A vet fills our repeating syringe by pulling a knob at the back of the plunger, and pushes the same knob to drive out air. Turning it also tensions the rubber piston, and taking it off frees the piston for replacement.

The plunger is a hollow steel rod, 7.9 mm outside and 3.5 mm inside. A stainless M3 × 0.5 pull rod stands 5 mm out of its rear end. The knob bears on that end and draws the pull rod back; as the rubber wears, more thread will come through.

With the syringe empty, the hollow rod's end is 11 mm behind a 15 mm guide, and fingertips must still get hold. The rear grip's tip lies 29 mm below the rod's axis.

Filling takes up to 18 N and tensioning about 80 N mm, often with wet hands. Alcohol and 134 °C steam are routine. Make 4,000 yearly.

Pulling, pushing and fine turning all go through one small part, so I give it a broad rim on a slim neck. It is turned from brass C360, polished and chromed. Brass cuts cleanly and does not seize on a stainless thread.

The rim is 21.5 mm across and 4.5 mm thick, with 1.5 mm rounded edges. Tensioning at 80 N mm then takes 80/10.75 = 7.4 N at the edge. The neck holds the rim 7 mm behind the rod's end, so even with the syringe empty there is 18 mm between guide and rim for the fingertips. It widens from 8 mm, matching the rod, to 11.6 mm at the rim, which leaves a step of about 5 mm to pull on.

The M3 thread is 7.4 mm deep. The pull rod fills 5 mm of it, so 2.4 mm, nearly five turns, remains for taking up wear. The hole is blind, which keeps the rod's end away from the hand when pushing out air.

CAD program (build123d, mm):

```python
"""Knob."""

from math import radians, tan
from build123d import *

PULL_D = 3
PULL_PITCH = 0.5
KNOB_D, KNOB_T, KNOB_L, KNOB_TAP_L, KNOB_DRILL_L = 21.5, 4.5, 11.5, 7.4, 8.6
KNOB_OUT = [(4, 0, 0.5), (4, 1), (5.8, KNOB_L - KNOB_T, 0.8), (KNOB_D / 2, KNOB_L - KNOB_T, 1.5), (KNOB_D / 2, KNOB_L, 1.5)]
LOW = (Align.CENTER, Align.CENTER, Align.MIN)


def outline(corners):
    with BuildLine() as rim:
        FilletPolyline([c[:2] for c in corners], radius=[c[2] if len(c) > 2 else 0 for c in corners], close=True)
    return Face(rim.wire())


def turned(profile, bore=0):
    """A profile, closed along its bore and revolved about z."""
    return Solid.revolve(Plane.XZ * outline([(bore / 2, profile[0][1]), *profile, (bore / 2, profile[-1][1])]), 360, Axis.Z)


def drilled(d, depth):
    """A blind hole with the drill's point, from z = 0 down."""
    return Solid.revolve(Plane.XZ * outline([(0, 0), (d / 2, 0), (d / 2, -depth), (0, -depth - d / 2 / tan(radians(59)))]), 360, Axis.Z)


with BuildPart() as knob:
    add(turned(KNOB_OUT))
    add(Rot(180, 0, 0) * drilled(PULL_D - PULL_PITCH, KNOB_DRILL_L), mode=Mode.SUBTRACT)
    Cylinder(PULL_D / 2, KNOB_TAP_L, align=LOW, mode=Mode.SUBTRACT)

result = knob.part
```
